- It closes a robot's body under a lifting platform, and holds the four bushes that guide the platform's posts.
- Datum: the robot's middle; y is forward. The body is 540 x 800 mm with 90 mm corners.
- Bushes: 38 mm bodies at (±112.5, 178) and (±95.5, -262), with 62 mm flanges on top. Each has two M5 threads, 26 mm either side of its centre, on lines at 65° (front left), 115° (front right), 160° (rear left) and 20° (rear right) from the x axis.
- The bushes must shift by 0.5 mm to suit the posts before they are locked. Sideways force: about 85 N each.
- M4 nuts in the frame: (±155, ±301), (±230, ±301), (±87, -387).
- A mast foot, 156 mm wide with 13 mm corners, begins at y = 312 and runs to the front.
- A 62 mm scanner head rises at (188, -342).
- Hands touch the edge. 300 a year.

The plate is a lid that also takes small forces in its own plane, where even thin sheet is stiff. I use 5052-H32, 2 mm thick and laser-cut, for low mass. Four bushes at 85 N each are no strain for it.

The main point is float. The bush holes are 39.2 mm for 38 mm bodies, and the screw holes 6.6 mm for M5, so each bush can move 0.6 mm any way. It follows its post first and is locked afterwards; the flange covers the gap. Without that play, errors in the posts' positions could jam the lift.

The ten frame holes are 5.5 mm for M4, because bent and welded lips vary. The notch for the mast foot is 158 mm wide and begins at y = 311, 1 mm clear all round. The scanner's hole is 66 mm, with 2 mm round the head.

The piece is large, so a router breaks its upper outer edge with a 0.4 mm chamfer.

The part in CadQuery (millimetres):

```python
"""Top plate."""

import math
import cadquery as cq

CLEAR = {3: 3.4, 4: 4.5, 5: 5.5, 6: 6.6, 8: 9}
FLOAT_HOLE = 5.5
EDGE_BREAK = 0.4  # chamfer on the upper outer edge, which hands touch; the piece is too large to tumble
WIDTH, LENGTH, CORNER = 540, 800, 90
TOP_T = 2
REAR_SCREW = (87, -387)
TOP_SCREW_X, TOP_SCREW_Y = (155, 230), 301
DECK_SCREW_PITCH, BEAM_X, POST_Y = 17, 104, (-262, 178)
POSTS = [(side * (BEAM_X + way * DECK_SCREW_PITCH / 2), y) for side in (-1, 1) for way, y in zip((-1, 1), POST_Y)]
GUIDE_D = 38
GUIDE_BOLT_R = 26
GUIDE_TURNS = (160, 65, 20, 115)
FOOT_W = 156
FOOT_Y = (312, 398)
FOOT_R = 13
SCANNER_HEAD = (62, 35)
SCANNER_Y = 342
SIDE_SCANNER = (-188, 155, 1)
SIDES = (-1, 1)


def polar(r, angle):
    return r * math.cos(math.radians(angle)), r * math.sin(math.radians(angle))


def grid(w, l, x=0, y=0):
    return [(x + i * w / 2, y + j * l / 2) for i in SIDES for j in SIDES]


def guide_screws():
    return [(x + u, y + v) for (x, y), turn in zip(POSTS, GUIDE_TURNS) for u, v in (polar(side * GUIDE_BOLT_R, turn) for side in SIDES)]


def top_screws():
    return [p for x in TOP_SCREW_X for p in grid(2 * x, 2 * TOP_SCREW_Y)] + [(side * REAR_SCREW[0], REAR_SCREW[1]) for side in SIDES]


foot_notch = (
    cq.Workplane("XY")
    .center(0, FOOT_Y[0] - 1 + LENGTH / 2)
    .rect(FOOT_W + 2, LENGTH)
    .extrude(TOP_T)
    .edges("|Z")
    .fillet(FOOT_R + 1)
)

plate = (
    cq.Workplane("XY")
    .rect(WIDTH, LENGTH)
    .extrude(TOP_T)
    .edges("|Z")
    .fillet(CORNER)
    .cut(foot_notch)
    .faces(">Z")
    .edges()
    .chamfer(EDGE_BREAK)
)

plate = (
    plate.faces(">Z")
    .workplane(origin=(0, 0, TOP_T))
    .pushPoints(POSTS)
    .hole(GUIDE_D + 2 * 0.6)  # the bushes are set to the posts
    .pushPoints([(-SIDE_SCANNER[0], -SCANNER_Y)])
    .hole(SCANNER_HEAD[0] + 2 * 2)
    .pushPoints(top_screws())
    .hole(FLOAT_HOLE)
    .pushPoints(guide_screws())
    .hole(CLEAR[6])
)

result = plate
```
